The lid of a benchtop centrifuge turns on a level pin at its back and opens by 90 degrees. A spring round that pin is to carry most of its weight.

All sizes are from the pin's axis, with the lid shut.

- Lid's weight: 0.73 N m when shut. Once unlocked, the lid should start to rise by itself, with no more than 0.2 N m to spare, as a hand must press it shut. Fully open, it should still be pushed lightly against its stop.
- Pin: 5.9 mm across. The spring must never grip it.
- Fixed end: an upright socket in the deck, 2.7 mm across, 4.4 behind the axis, from 19 to 27.5 below it.
- Moving end: the flat underside of the lid's hinge plate, 7 above the axis and reaching 24 forward.
- Along the pin, 60 mm are free to one side of the socket.
- 5 to 40 °C; 4,000 a year.

A torsion spring fits round the pin and needs no brackets: one leg stands in the socket, the other lifts the hinge plate. I set it to 0.89 N m with the lid shut, 0.16 above the weight.

The 2.3 mm wire enters the 2.7 mm socket. Under the shut lid it has 14.24 turns at a mean diameter of 11.4 mm. With the legs' own give, the rate is about 9.4 N mm per degree. The shut lid thus winds it by 890 / 9.4 = 95 degrees, and 5 degrees are left when it is open.

Bending stress is 32 x 890 / (π x 2.3³) = 745 MPa, or about 880 at the inside of the coil, so it takes spring steel wire, coiled and bent.

Shutting the lid tightens the coil. Even then its bore is 9.1 mm over the 5.9 mm pin, and a pitch of 2.6 mm keeps the turns 0.3 mm apart, so they do not rub. The legs are 26 mm long, down into the socket, and 22 mm, just short of the plate's edge.

The program draws the spring free, as it is coiled. Coiled to the shape that it has under the shut lid, it would not lift the lid at all. So it is coiled 95 degrees slacker: 14.24 - 95 / 360 = 13.98 turns, at a mean diameter of 11.4 x 14.24 / 13.98 = 11.6 mm and a pitch of 2.6 x 14.24 / 13.98 = 2.65 mm, with the second leg turned by those 95 degrees the way the lid opens.

The part in build123d (millimetres):

```python
"""Lid spring, drawn free, as it is coiled. A torsion spring along z: one leg stands in the deck, the other lifts the hinge plate.

x runs to the back and y up. The origin is on the coil's axis, which under the shut lid lies 1.1 in front of the pin's axis and 1.1 below it.
"""

from build123d import *

COIL_WIRE = 2.3
COIL_R = 5.7  # radius, pitch and turns are those under the shut lid
COIL_PITCH = 2.6
COIL_TURNS = 14.24
COIL_LEGS = (26, 22)
WINDING = 95  # degrees by which the shut lid winds the spring
SLACK = COIL_TURNS / (COIL_TURNS - WINDING / 360)  # the free coil has fewer turns, and is wider by this ratio

with BuildPart() as spring:
    with BuildLine():
        Helix(COIL_PITCH * SLACK, COIL_PITCH * COIL_TURNS, COIL_R * SLACK)
    with BuildSketch(Plane.XZ), Locations((COIL_R * SLACK, 0)):
        Circle(COIL_WIRE / 2)
    sweep(is_frenet=True)
    for end, length in zip(spring.faces().filter_by(GeomType.PLANE).sort_by(Axis.Z), COIL_LEGS):
        extrude(end, length)

result = spring.part
```
